This beam closes the front end of a welded platform cart's frame and carries the deck's front edge. Measured from the cart's middle and the floor, the deck's underside is at 838 mm, the side beams' webs stand 920 mm to each side, and two box girders, 150 wide and centred 250 mm to each side, end 1,910 mm forward. A flat end plate, which holds the cart's nose, has its back 1,990 mm forward. The beam ties all of these together. At worst a timber lies right over it with half of a 30 t load, 74 kN per metre of width out to the deck's edge at 992 mm. Ten are needed a year.

The beam has to fill 80 mm between the girders' ends and the end plate, and carry the deck where it overhangs the girders. A channel 160 x 80 x 10 in S355 does both: its back takes the girders, and the toes of its flanges meet the end plate.

From a girder's outer face at 325 to the deck's edge is 667 mm, so the bending moment is 74 x 0.667² / 2 = 16.5 kN m. The section modulus is 141 cm³, which gives 117 MPa, a third of the yield.

The piece is cut square to 1,840 mm, the distance between the side beams' webs. It needs no holes. This channel isn't a stock size: UPN 160 is 65 wide and UPE 160 is 70, and neither would reach the end plate. So it is welded from three strips of 10 mm plate, a web 140 wide between two flanges 80 wide, with a continuous 5 mm fillet in each inside corner; the back and the top stay flat. Beside a girder the shear is 74 x 0.667 = 49 kN, which puts 49,000 x 60,000 / 11,300,000 = 260 N on each millimetre of fillet, or 74 MPa on its 3.5 mm throat, and it bears that easily. A folded plate would save these welds, but its round back corner would leave a gap under the deck just where the two are welded together.

The model, in CadQuery:

```python
"""Front beam.

The origin is the middle of its back, 1,910 forward of the cart's middle and 758 above the floor.
x points up, z runs across the cart, and the flanges point forward, to +y.
"""

import cadquery as cq

DECK_W = 2000
SIDE_X = DECK_W / 2
BEAM_H = 160
BEAM_W = 80
BEAM_T = 10
WEB_X = SIDE_X - BEAM_W
length = 2 * WEB_X

beam = (
    cq.Workplane("XY")
    .box(BEAM_H, BEAM_W, length, centered=(True, False, True))
    .cut(
        cq.Workplane("XY", origin=(0, BEAM_T, 0))
        .box(BEAM_H - 2 * BEAM_T, BEAM_W, length, centered=(True, False, True))
    )
)

result = beam
```
